Two telescopic struts hold a child's neck support at the angle that the therapist sets. Design the inner member, 20 a year.

Datum: the centre of its eye, which takes an M4 screw and is clamped against a stud on one flat side; the eye may be 6 mm thick. The member runs in a sleeve whose bore is 9.6 mm round, with two flats 6.6 mm apart. An M4 screw comes through the sleeve, square to those flats and from the stud's side, and clamps the member at any setting. Over the full adjustment this screw lies between 24.5 and 48.5 mm from the eye. The bore is closed at its far end, which is 55 mm from the eye at the shortest setting. The member must stop at both ends even when the screw is slightly loose. Allow 30 N along the strut, acting 15 mm to the side of its axis. Indoors, dry; settings change every few weeks.

A 9 mm rod with two flats 6 mm apart suits the sleeve with 0.3 mm of play, can't turn, and gives the eye its thickness without a step.

The clamp screw bears in a groove on one flat, 1.2 mm deep and 4.6 mm wide. The groove is 28.3 mm long, for 24 mm of travel plus the screw, so its ends are the stops. It also keeps the screw's marks off the sliding face.

The side offset bends the rod with 30 N × 15 mm = 0.45 N m. Where the groove leaves 4.8 mm of thickness, that is about 15 MPa, and beside the 4.4 mm eye hole about 23 MPa. Both are fair for solid PLA along its layers, so I print the rod lying on a flat with full infill. Standing up, the same bending would pull the layers apart. The rod reaches 54 mm beyond the eye, which keeps it under the screw at full length and 1 mm clear of the bore's end at the shortest. Its round ends are chamfered by 0.6 mm.

CAD program (build123d, mm):

```python
"""Strut slider. The centre of its eye, the datum, is at z = 72, and the rod runs down from there to z = 18. The stud and the clamp screw are on the +y side."""

from build123d import *

MOUNT_SCREW_D = 4
EYE_D = 9
ROD_EYE_W = 6
HOUSING_W = 15
STRUT_LENGTH = 72
STRUT_EYE_BORE = 4.4
SLIDER_D, SLIDER_PLAY, SLIDER_FROM, STRUT_IN, STRUT_OUT = 9, 0.3, 18, 11, 13  # travel
STOP_SCREW_AT = 36.5
STOP_GROOVE = 1.2
ON_BASE = (Align.CENTER, Align.CENTER, Align.MIN)


def cut_eye(z, bore):
    with Locations(Plane.XZ.shift_origin((0, 0, z))):
        Cylinder(bore / 2, 2 * HOUSING_W, mode=Mode.SUBTRACT)


with BuildPart() as part:
    with Locations((0, 0, SLIDER_FROM)):
        Cylinder(SLIDER_D / 2, STRUT_LENGTH + EYE_D / 2 - SLIDER_FROM, align=ON_BASE)
    chamfer(part.edges().filter_by(GeomType.CIRCLE), 0.6)
    Box(SLIDER_D + 1, ROD_EYE_W, 2 * STRUT_LENGTH, align=ON_BASE, mode=Mode.INTERSECT)
    cut_eye(STRUT_LENGTH, STRUT_EYE_BORE)
    with BuildSketch(Plane.XZ.offset(-ROD_EYE_W / 2)):  # the stop screw bears on this groove's floor, and its ends are the stops
        with Locations((0, STOP_SCREW_AT + (STRUT_IN - STRUT_OUT) / 2)):
            SlotOverall(STRUT_IN + STRUT_OUT + MOUNT_SCREW_D + SLIDER_PLAY, MOUNT_SCREW_D + 2 * SLIDER_PLAY, rotation=90)
    extrude(amount=STOP_GROOVE, mode=Mode.SUBTRACT)

result = part.part
```
